- Head flange of a steel column, on which a slewing unit is bolted.
- Datum: the column's axis and the flange's top face.
- Below: the end of a tube, 168 mm outside, 5 mm wall.
- Above: the slewing unit's flange, 260 mm across, with eight M12 screws on a 220 mm circle. Their nuts and 24 mm washers sit under this part and need a spanner.
- The unit's 115 mm spigot reaches 12 mm below the top face. An air union with its stay hangs further down and passes the same opening, within 115 mm.
- Load: 2.5 kN m of tilting moment from any side, as the arm goes round.
- One per machine, 60 machines a year.

The worst screw sees 4 x 2,500 / (8 x 0.22) = 5.7 kN. It pulls 26 mm outside the tube's surface, which bends the flange with 148 N m over the 66 mm of tube that belongs to each screw. At 20 mm thickness that is 34 MPa. S355 plate takes this easily, and the thickness also keeps the face stiff under the joint.

The disc is laser cut to 260 mm, to match the flange above, and welded on the tube's end. Its holes are made afterwards in the weldment, so that welding can't shift them.

The bore is 115.4 mm: 0.4 mm of play centres the spigot and lets the union and its stay through. The eight holes are 13.5 mm. Between the tube and each washer 14 mm stay free for the weld and the spanner.

The part in CadQuery (millimetres):

```python
"""Column flange. Its underside is z = 0; the top face, the datum, is z = 20."""

import cadquery as cq

FLANGE_D, FLANGE_T, FLANGE_PCD, FLANGE_BOLTS = 260, 20, 220, 8
WELD_GAP = 0.4          # here the play of the slewing unit's spigot in the bore; nothing is welded into it
SPIGOT_D = 115

flange = (
    cq.Workplane("XY")
    .circle(FLANGE_D / 2)
    .circle((SPIGOT_D + WELD_GAP) / 2)
    .extrude(FLANGE_T)
    .faces(">Z")
    .workplane(origin=(0, 0, FLANGE_T))
    .polarArray(FLANGE_PCD / 2, 0, 360, FLANGE_BOLTS)
    .hole(13.5)
)

result = flange
```
